Inside the dry box of a pool cleaner, a 36 mm gearmotor has to be held by its front face, with its axis 25.8 mm above two plastic screw bosses. The face has a locating boss 22 mm across and 2 mm high and four M3 threads on a 28 mm circle, at 45 degrees to the vertical; the screw bosses stand 10 mm in front of the face, 12 mm to either side of the axis, and take 2.9 mm screws. The motor's body rests on a saddle of its own, so the mount mainly takes the torque, 1.1 N m in a jam, and we need 60,000 a year.

A flat face to bolt against and two screws at right angles to it make an L. It is stamped from 1.2 mm galvanised steel and bent once, which suits the volume; the zinc is enough in a dry box.

The upright is 38 mm wide and ends 16 mm above the axis, 4.5 mm beyond the upper screw holes. Its 22.1 mm bore fits the motor's locating boss, so the bore centres the shaft and the four screws only clamp.

The foot is 15.4 mm long, with two 3.4 mm holes 24 mm apart. A torque of 1.1 N m loads them with 46 N up on one side and down on the other. With a lever of 8.8 mm to the upright, each half of the foot sees about 90 MPa. The steel, DX51D, has no guaranteed yield strength, but even the softer DX52D yields only at 140 MPa or more, so the foot springs back. The bend has an inner radius of one thickness, and the free corners are rounded.

CAD program (build123d, mm):

```python
"""Motor bracket. x along the motor's axis from the gearbox's face, z up from the foot's underside."""

import math
from build123d import *

DRAFT = 0.7
SIDES = (1, -1)
AXLE_Z = 85
MODULE = 1.5
RING_TEETH = 92
GEAR_TEETH = 20
GEAR_CENTRES = MODULE * (RING_TEETH - GEAR_TEETH) / 2
PINION_ANGLE = 155
PINION_Z = AXLE_Z + GEAR_CENTRES * math.sin(math.radians(PINION_ANGLE))
MOTOR_X, MOTOR_PCD, BRACKET_T, BRACKET_Z, BRACKET_W, BRACKET_HOLES = 84, 28, 1.2, 82, 38, (94, 12)


def face(points, plane=Plane.XY):
    return plane * Face(Wire.make_polygon([(u, v, 0) for u, v in points]))


def spun(points):
    """A ring or a body turned about z from its half section (r, z)."""
    return Solid.revolve(face(points, Plane.XZ), 360, Axis.Z)


def post(d, z0, z1, draft=DRAFT):
    """A boss or a core pin: d across at z0, narrower toward z1."""
    return spun([(0, z0), (d / 2, z0), (d / 2 - abs(z1 - z0) * math.tan(math.radians(draft)), z1), (0, z1)])


def rod(d, z0, z1):
    return post(d, z0, z1, 0)


def polar(r, degrees):
    return r * math.cos(math.radians(degrees)), r * math.sin(math.radians(degrees))


def across(side, x, y, z, turn=0):
    """The place of a piece whose own z points out of the robot's side."""
    return Location(Plane((side * x, y, z), (0, 1, 0), (side, 0, 0))) * Rot(0, 0, side * turn)


BRACKET_UP, BRACKET_TOP, BRACKET_FOOT, BRACKET_BORE, BRACKET_CORNER = PINION_Z - BRACKET_Z, 16, 15.4, 22.1, 3
MOTOR_HOLES = [polar(MOTOR_PCD / 2, a) for a in (45, 135, 225, 315)]

t = BRACKET_T
with BuildPart() as bracket:
    with BuildSketch(Plane.XZ) as section:
        Polygon((0, 0), (BRACKET_FOOT, 0), (BRACKET_FOOT, t), (t, t), (t, BRACKET_UP + BRACKET_TOP), (0, BRACKET_UP + BRACKET_TOP), align=None)
        fillet(section.vertices().sort_by_distance((0, 0))[0], 2 * t)
        fillet(section.vertices().sort_by_distance((t, t))[0], t)
    extrude(amount=BRACKET_W / 2, both=True)
    fillet(bracket.edges().filter_by(Axis.X).group_by(Axis.Z)[-1] + bracket.edges().filter_by(Axis.Z).group_by(Axis.X)[-1], BRACKET_CORNER)
    add([across(1, 0, y, BRACKET_UP + z) * rod(d, -1, t + 1) for (y, z), d in (((0, 0), BRACKET_BORE), *((at, 3.2) for at in MOTOR_HOLES))], mode=Mode.SUBTRACT)
    add([Pos(BRACKET_HOLES[0] - MOTOR_X, way * BRACKET_HOLES[1]) * rod(3.4, -1, t + 1) for way in SIDES], mode=Mode.SUBTRACT)

result = bracket.part
```
